Inside a truck's sheet-metal equipment box, a vehicle computer of 2.5 kg and a radio of 0.5 kg have to be screwed to a front wall of 3 mm steel that cannot be reached from outside once painted. From the computer's centre, its four M5 holes lie 122 mm to each side and 80 mm up and down; the radio's centre is 280 mm to one side at the same height, with its holes at 62 and 40 mm. The computer's case is 260 × 180 mm and the radio's 140 × 100 mm, both on 6 mm feet held by screws 12 mm long, the truck shakes them all day, and 150 sets are built a year.

A 3 mm wall holds fewer than four turns of an M5 thread, too few for units that are shaken all day. I weld one thicker plate to its inner face and tap that.

The screws reach 12 − 6 = 6 mm past the feet. In an 8 mm plate they have all of that in thread and still end 2 mm short of the wall, so nothing pierces the outer sheet.

One plate for both units keeps their distance fixed and needs placing only once. It is 500 × 190 mm, which is 10 mm beyond the cases at the ends and 5 mm above and below.

Mild steel S235 welds readily to the sheet and is strong enough for 3 kg. The outline, with 10 mm corners, and the eight holes need only cutting, drilling and tapping. The plate is painted together with the box.

CAD program (OpenSCAD, mm):

```openscad
// Box plate.
//
// x runs across from the truck's middle and y up from the floor, so the computer's centre is at (-100, 2010).
// The units stand on the face z = 0; the face z = 8 lies on the wall.

$fn = 96;
eps = 0.01;

COMPUTER_AT = [-100, 2010];
RADIO_AT = [180, 2010];
BOX_PLATE_T = 8;
COMPUTER = [260, 180, 70];
RADIO = [140, 100, 40];

// The four mounting holes of a boxed electrical unit.
module feet(size, d) {
    for (u = [-1, 1] * (size[0] / 2 - 8), v = [-1, 1] * (size[1] / 2 - 10))
        translate([u, v, -eps])
            cylinder(d = d, h = BOX_PLATE_T + 2 * eps);
}

module panel(u0, u1, v0, v1, radius) {
    offset(r = radius)
        offset(delta = -radius)
            translate([u0, v0])
                square([u1 - u0, v1 - v0]);
}

difference() {
    linear_extrude(height = BOX_PLATE_T)
        panel(COMPUTER_AT[0] - COMPUTER[0] / 2 - 10,
              RADIO_AT[0] + RADIO[0] / 2 + 10,
              COMPUTER_AT[1] - COMPUTER[1] / 2 - 5,
              COMPUTER_AT[1] + COMPUTER[1] / 2 + 5,
              10);
    translate(COMPUTER_AT) feet(COMPUTER, 5);
    translate(RADIO_AT) feet(RADIO, 5);
}
```
